Each of our 300 pumps a year needs its name, ratings and serial number where an operator can read them from one side, without walking round the machine.

The place is a round stainless wall, 196 mm in diameter. It is free from the top of a flange, our zero, up to 93.5 mm, where a sloping shoulder begins. Screw heads stand on the flange to a height of 8 mm, close in front of the wall, and would hide anything behind them. From one side, a reader sees about 130 degrees of the wall well enough.

The wall can reach 100 °C during baking, and is wiped with solvent now and then. The information must stay on for the life of the pump. Do not drill or weld the wall: there is high vacuum behind it.

With no holes allowed, a glued film is the simple answer. Polyester bears 100 °C and wiping, and is cut flat by laser, with no tool to pay for.

It is 78 mm high. Placed 9.5 mm above the flange, it clears the screw heads by 1.5 mm and stops 6 mm short of the shoulder, so all of it lies on the round wall and all of it can be read. It covers 115 degrees, inside the 130 that a reader sees. Laid flat, that is π x 196 x 115 / 360 = 197 mm.

The film is 0.3 mm thick. Bent round a radius of 98 mm, its outer face stretches by only 0.15 / 98 = 0.15%, so it has little urge to spring off at the ends.

The part in build123d (millimetres):

```python
"""Label, bent as it lies on the wall. Here z = 0 is its lower edge, 9.5 mm above the top of the flange."""

from build123d import *

BARREL_D = 196
LABEL_H = 78
LABEL_T = 0.3
LABEL_ARC = 115


def half_section(*corners):
    """A sketch to revolve, from (diameter, height) corners."""
    with BuildSketch(Plane.XZ) as sketch:
        with BuildLine():
            Polyline([(d / 2, z) for d, z in corners], close=True)
        make_face()
    return sketch.sketch


outside = BARREL_D + 2 * LABEL_T
with BuildPart() as label:
    revolve(half_section((BARREL_D, 0), (outside, 0), (outside, LABEL_H), (BARREL_D, LABEL_H)), Axis.Z, LABEL_ARC)

result = label.part
```
